- Purpose: closes the underside of a robot's hollow foot against dust and coolant mist, to IP54 with liquid gasket.
- Datum: centre of the foot's mounting face, seen from above.
- It lies in a recess 185 mm across and 3 mm deep. Nothing may touch the rails below the mounting face.
- Four pads for the foot's bolts break into the recess at (±60, ±60). Each has a round nose of 10.5 mm radius and flares outward by 34° a side. Where its flanks meet the recess's edge, the recess's corners are rounded to 6 mm radius.
- Four bosses with M3 threads lie at 85 mm radius, at 75°, 190°, 270° and 350°.
- Locating pins at (±78, 20) have collars 11 mm across, standing 2.5 mm into the recess. The pins enter blind bores in bosses about 18.5 mm across, which end level with the recess's floor, as the screw bosses do.
- It carries no load but its own weight, and comes off for cable repairs.
- 1,500 pieces a year.

With no load to carry, a flat plate will do, and the outline round the four pads is quick to cut by laser. I take 2.5 mm sheet in 5052-H32, anodised against coolant. In the 3 mm recess it stays 0.5 mm short of the mounting face, so the foot's bolts never clamp it.

The outline runs 0.4 mm inside the recess all round. That lets the plate drop in, and liquid gasket fills the gap.

Screw heads must not stand out below, so the four M3 holes are countersunk from the underside. The sink is 1.8 mm deep and leaves 0.7 mm of straight hole.

Two holes of 14 mm pass the pin collars with 1.5 mm to spare all round, so the pins alone place the foot. These holes and the screw holes would let mist in behind the plate, so liquid gasket also goes on the ends of all six bosses. Round each pin hole it has about 2 mm of boss to seal on.

The model, in CadQuery:

```python
"""Base cover. z = 0 is its underside, 0.5 mm above the foot's mounting face; z runs up into the foot."""

import math
import cadquery as cq

CLEAR = {2.5: 2.9, 3: 3.4, 4: 4.5, 5: 5.5, 6: 6.6, 8: 9}
FOOT_D = 190
FOOT_BOLT_SQUARE = 120
POCKET_R, POCKET_HALF = 8.5, 21
RECESS_ACROSS = 185
RECESS_CORNER = 6
BOLT_PAD = 2
COVER_T = 2.5
COVER_PLAY = 0.4
COUNTERSINK = 6.72
COVER_SCREW_R = 85
COVER_SCREW_WAYS = (75, 190, 270, 350)
FOOT_PINS = [(-78, 20), (78, 20)]
FOOT_PIN_COLLAR = 11


def polar(r, angle):
    return r * math.cos(math.radians(angle)), r * math.sin(math.radians(angle))


def downward(z):
    """The underside at z; its y is the part's -y."""
    return cq.Plane(origin=(0, 0, z), xDir=(1, 0, 0), normal=(0, 0, -1))


FOOT_BOLT_R = FOOT_BOLT_SQUARE / math.sqrt(2)
COVER_SCREWS = [polar(COVER_SCREW_R, -angle) for angle in COVER_SCREW_WAYS]  # seen from below


def pocket_outline(grow):
    """The rounded vee round a foot bolt."""
    r, flare, reach = POCKET_R + grow, math.atan2(POCKET_HALF - POCKET_R, FOOT_D / 2 - FOOT_BOLT_R + POCKET_R), 45
    x, y = FOOT_BOLT_R - r * math.sin(flare), r * math.cos(flare)
    far = (x + reach * math.cos(flare), y + reach * math.sin(flare))
    return (
        cq.Workplane("XY")
        .moveTo(x, y)
        .threePointArc((FOOT_BOLT_R - r, 0), (x, -y))
        .lineTo(far[0], -far[1])
        .lineTo(*far)
        .close()
    )


def cover_plate(inset=0.0):
    """The cover's recess, which runs round the bolts' pads"""
    radius = RECESS_ACROSS / 2 - inset
    pad = pocket_outline(BOLT_PAD + inset).extrude(COVER_T)
    plate = cq.Workplane("XY").circle(radius).extrude(COVER_T)
    for angle in (45, 135, 225, 315):
        plate = plate.cut(pad.rotate((0, 0, 0), (0, 0, 1), angle))
    return (
        plate.edges("|Z")
        .filter(lambda e: math.hypot(e.Center().x, e.Center().y) > radius - 0.01 and abs(e.Center().y) > 1)
        .fillet(RECESS_CORNER - inset)
    )


pin_holes = cq.Workplane("XY").pushPoints(FOOT_PINS).circle((FOOT_PIN_COLLAR + 3) / 2).extrude(COVER_T)
cover = cover_plate(COVER_PLAY).cut(pin_holes)

result = (
    cq.Workplane(downward(0))
    .add(cover.val())
    .pushPoints(COVER_SCREWS)
    .cskHole(CLEAR[3], COUNTERSINK + 0.2, 90)
)
```
